Inside the robot's floating bumper ring, a dark plastic band has to stand at the right height. Four supports carry it, at front, back and both sides. One shape should serve all four, 600 a year.

Datum: the ring's centre, on the inner face of its floor. The ring's inner wall has a radius of 286.5 mm at 65.5 mm up, draws in by 3° towards the floor, and meets it in a 10.5 mm radius. The band is 3 mm thick, 286 mm in outer radius, and its lower edge stands 57.5 mm up.

The front support also takes the bumper's spring: 16 mm across, 22.5 mm up, ending 277.5 mm from the centre and pushing outward with 15 to 21 N. Inside the spring, the bumper switch's 5 mm plunger bears on the same face. The ring slides 4 mm back past a fixed plate of 270 mm radius that starts 1 mm above the ring's floor. The ring is ABS.

The outer face must follow a drafted, curved wall and its corner radius, which would be awkward to machine. Sintered PA12 takes that shape directly, needs no tool for 600 a year, and can be bonded to the ABS ring.

Each rest is a block 24 mm wide that stands in the ring's corner radius and reaches up to the band's edge. The flat floor ends at 273 mm, so the rest's foot is curved throughout and starts 0.5 mm above the floor. The outer face leaves 0.1 mm for glue. At the top it is about 10 mm deep, so the whole 3 mm of the band is supported.

The inner face lies at 276 mm. When the ring slides 4 mm back, the front rest comes to 272 mm and still clears the plate by 2 mm.

A round pocket, 16.6 mm across and 1.5 mm deep, centres the spring and puts its end at 277.5 mm. The 24 mm width leaves 3.7 mm beside the pocket. All four rests have it, so they can't be mixed up.

CAD program (CadQuery, mm):

```python
"""Band rest. It stands in the corner radius of the ring, and is bonded to its wall.

x points outward from the ring's centre; z = 0 lies 22.5 below the inner face of the ring's floor.
"""

import math
import cadquery as cq

WALL = 3.5
BOND = 0.1  # glue line
RING_R, RING_Z0, RING_Z1, RING_EDGE, RING_DRAFT = 290, 19, 88, 14, 3
BAND_LAP = 8
REST_R = 276
REST_W = 24
REST_RECESS = (16.6, 1.5)
BUMPER_Z = 45


def ring_body(wall=0):
    rise = math.tan(math.radians(RING_DRAFT))
    bottom, top_r = RING_Z0 + wall, RING_R - wall
    return (
        cq.Workplane("YZ")
        .polyline([(0, bottom), (top_r - (RING_Z1 - bottom) * rise, bottom), (top_r, RING_Z1), (0, RING_Z1)])
        .close()
        .revolve(360, (0, 0, 0), (0, 1, 0))
        .edges("<Z")
        .fillet(RING_EDGE - wall)
    )


BAND_Z0 = RING_Z1 - BAND_LAP

recess_d, recess_depth = REST_RECESS
recess = cq.Workplane("YZ", origin=(REST_R, 0, BUMPER_Z)).circle(recess_d / 2).extrude(recess_depth)

result = (
    cq.Workplane("XY", origin=(REST_R, 0, 0))
    .box(RING_R - REST_R, REST_W, BAND_Z0, centered=(False, True, False))
    .intersect(ring_body(WALL + BOND))
    .cut(recess)
)
```
